The print head of a wall printer sits in a box that rides up and down a mast, so weight counts. The box has a flat base plate, 310 long and 135 high, with a 6 mm end plate near each end. Design what closes its top, bottom and outer side.

- The end plates stand out 80.8 mm from the base and are 132.4 mm high, with corners rounded to 3.5 mm. Their M3 threads are 6 mm from each end of the box, 25 and 110 mm above its bottom.
- An M16 panel socket sits in the top, 23 mm from the rear end and 10.5 mm from the base.
- Ink tubes pass the top through a grommet for a 25 mm hole, 99 mm from the front end and 16 mm from the base.
- It must come off without disconnecting tubes or leads.
- The operator wants to see the slide move. It stands 14 to 121 mm above the box's bottom; its rear edge is 247 mm from the front end when drawn in, and moves 148 mm forward.
- 200 a year, handled daily.

Three closed sides with end plates already there make a plain U: one blank, two bends. Aluminium 5052-H32 at 1.2 mm keeps it light and folds without cracking at a 3 mm inner radius, which also suits a part that hands grip.

It is 310 x 135 mm with legs of 82 mm, so they reach the base plate. Four M3 screws through the side hold it to the end plates.

Socket and grommet sit in notches, 16.3 and 25 mm wide, that run out to the top leg's free edge. With the screws out and the socket's nut loosened, the cover slides away sideways and leaves leads and tubes in place. A nut under the top leg couldn't be loosened: it would be shut in the box, and its corners reach 11 mm from its middle with the base only 10.5 mm away. So the designer who picks the socket is asked for an M16 one that goes in from below, with its nut on top, where a spanner reaches it with the plug still on. Its flange, 19 mm across, stays 1 mm off the base. The base's upper edge is level with the cover's top, so a washer 1 mm thick and 20 mm across lifts the nut's corners over it. Between flange and plug the socket needs 8 mm of thread: 1.2 for the sheet, 1 for the washer, 3 for the nut and 2.8 to loosen it.

An oval window, 110 x 56 mm, shows the slide. Its middle is 64 mm up, which leaves flat sheet round it for gluing a pane. The cut edges are brushed by 0.2 mm, as the cover is too long for the tumbler, and then it is powder coated.

CAD program (CadQuery, mm):

```python
"""Head cover, drawn lying on its outer side.

x runs to the front, from 85 at the rear end to 395; y is up from the bottom; z runs from the outer side to the base plate, at 82.
In the constants, the base plate's face is at x = 42 and the front end at y = -395.
"""

import cadquery as cq

CLEARANCE = {3: 3.4}
SHEET_BREAK = 0.2
THIN_T = 6
LIFT_PLATE_X = 30
GLAND_HOLE_D = 25
HEAD_Y = (-395, -85)
HEAD_H = 135
HEAD_W = 88
HEAD_T = 1.2
HEAD_BEND = 3
BASE_X = LIFT_PLATE_X + THIN_T
INSIDE_X, HEAD_RIGHT = BASE_X + THIN_T, BASE_X + HEAD_W
END_INSET, END_SCREW_Z = 3, (25, 110)
END_Y = (HEAD_Y[0] + END_INSET + THIN_T / 2, HEAD_Y[1] - END_INSET - THIN_T / 2)
WINDOW_AT = (-235, 64)
WINDOW_W = 56
WINDOW_H = 110
SOCKET_AT = (52.5, -108)
SOCKET_HOLE_D = 16.3  # the socket's flange lies under the sheet, its washer and nut on top
TUBE_HOLE_AT = (58, -296)

HEAD_COVER_SCREWS = [(-y, z) for y in END_Y for z in END_SCREW_Z]

legs = HEAD_RIGHT - INSIDE_X
length = HEAD_Y[1] - HEAD_Y[0]

# Bent sheet: a floor on z = 0 with an upright wall along each long side
inside = (
    cq.Workplane("XY", origin=(-HEAD_Y[1], HEAD_T, HEAD_T))
    .box(length, HEAD_H - 2 * HEAD_T, legs - HEAD_T, centered=False)
    .edges("|X and <Z")
    .fillet(HEAD_BEND)
)
cover = (
    cq.Workplane("XY", origin=(-HEAD_Y[1], 0, 0))
    .box(length, HEAD_H, legs, centered=False)
    .edges("|X and <Z")
    .fillet(HEAD_BEND + HEAD_T)
    .cut(inside)
)

window = (
    cq.Workplane("XY")
    .center(-WINDOW_AT[0], WINDOW_AT[1])
    .slot2D(WINDOW_H, WINDOW_W, 90)
    .extrude(HEAD_T)
)
screw_holes = (
    cq.Workplane("XY")
    .pushPoints(HEAD_COVER_SCREWS)
    .circle(CLEARANCE[3] / 2)
    .extrude(HEAD_T)
)
cover = cover.cut(window).cut(screw_holes)

for d, (x, y) in ((SOCKET_HOLE_D, SOCKET_AT), (GLAND_HOLE_D, TUBE_HOLE_AT)):  # open notches: the cover comes off without the leads and tubes
    r, z = d / 2, HEAD_RIGHT - x
    notch = (
        cq.Workplane("XZ", origin=(-y, HEAD_H, 0))
        .moveTo(-r, legs)
        .lineTo(-r, z)
        .threePointArc((0, z - r), (r, z))
        .lineTo(r, legs)
        .close()
        .extrude(HEAD_T)
    )
    cover = cover.cut(notch)


def is_cut_edge(edge):
    """The edges that the laser leaves on both faces of a bent sheet, round holes aside."""
    across = abs(edge.Length() - HEAD_T) < 1e-4
    bend_line = abs(edge.Length() - length) < 1e-4 and edge.Center().z < legs / 2
    return not (across or bend_line or edge.IsClosed())


result = cover.edges().filter(is_cut_edge).chamfer(SHEET_BREAK)
```
